- The pin on which a caster's roller turns, fixed in the two legs of its fork.
- Fork: 1 mm steel, legs 18 mm apart over their outer faces; the holes are pierced to suit the pin. Round each hole the leg is an eye of 4.6 mm radius.
- Roller: plastic, bore 4.2 mm, hub 15.4 mm long. It must keep its end play between the legs after the pin is fixed.
- Load: 8 N on the roller, which turns at up to about 520 rpm.
- Never taken apart; no loose parts that a pupil could lose.
- Dry indoor floors. Yearly need: 20,000.

Since the pin is never removed, it is riveted instead of screwed, and cold headed from C10C steel with zinc plating.

The danger is that riveting draws the legs together and jams the roller. So the pin is stepped. Its 4 mm shank is 17 mm long: it passes through the first leg, crosses the 16 mm between the legs and stops against the inside of the second. Only the 3.4 mm tail goes through that leg, where it is upset to 6 × 1 mm. The legs stay apart and the hub keeps 0.3 mm on each side.

The head on the first leg is 8 × 1.2 mm, within the 9.2 mm eye.

A 4 mm shank leaves 0.2 mm in the roller's bore. Taken as a point load at mid-span, 8 N gives 8 × 17 / 4 = 34 N mm, or 5 MPa. Strength doesn't set this size; the bore does.

CAD program (CadQuery, mm):

```python
"""Roller axle."""

import cadquery as cq

CASTER_SHEET = 1
FORK_W = 18
AXLE_HEAD, AXLE_SET = (8, 1.2), (6, 1)
AXLE_D, AXLE_TAIL_D = 4, 3.4
RIVET_EDGE = 0.4


def shoulder_rivet(head, shoulder, tail, upset=None):
    """Each part is (diameter, length). The head lies under z = 0; without upset it is the rivet as headed."""
    rivet = (
        cq.Workplane("XY")
        .circle(head[0] / 2)
        .extrude(-head[1])
        .faces("<Z")
        .edges()
        .fillet(RIVET_EDGE)
    )
    rivet = rivet.union(cq.Workplane("XY").circle(shoulder[0] / 2).extrude(shoulder[1]))
    rivet = rivet.union(
        cq.Workplane("XY", origin=(0, 0, shoulder[1])).circle(tail[0] / 2).extrude(tail[1])
    )
    if upset:
        rivet = rivet.union(
            cq.Workplane("XY", origin=(0, 0, shoulder[1] + tail[1]))
            .circle(upset[0] / 2)
            .extrude(upset[1])
            .faces(">Z")
            .edges()
            .fillet(RIVET_EDGE)
        )
    return rivet


ROLLER_AXLE = (AXLE_HEAD, (AXLE_D, FORK_W - CASTER_SHEET), (AXLE_TAIL_D, CASTER_SHEET), AXLE_SET)

result = shoulder_rivet(*ROLLER_AXLE)
```
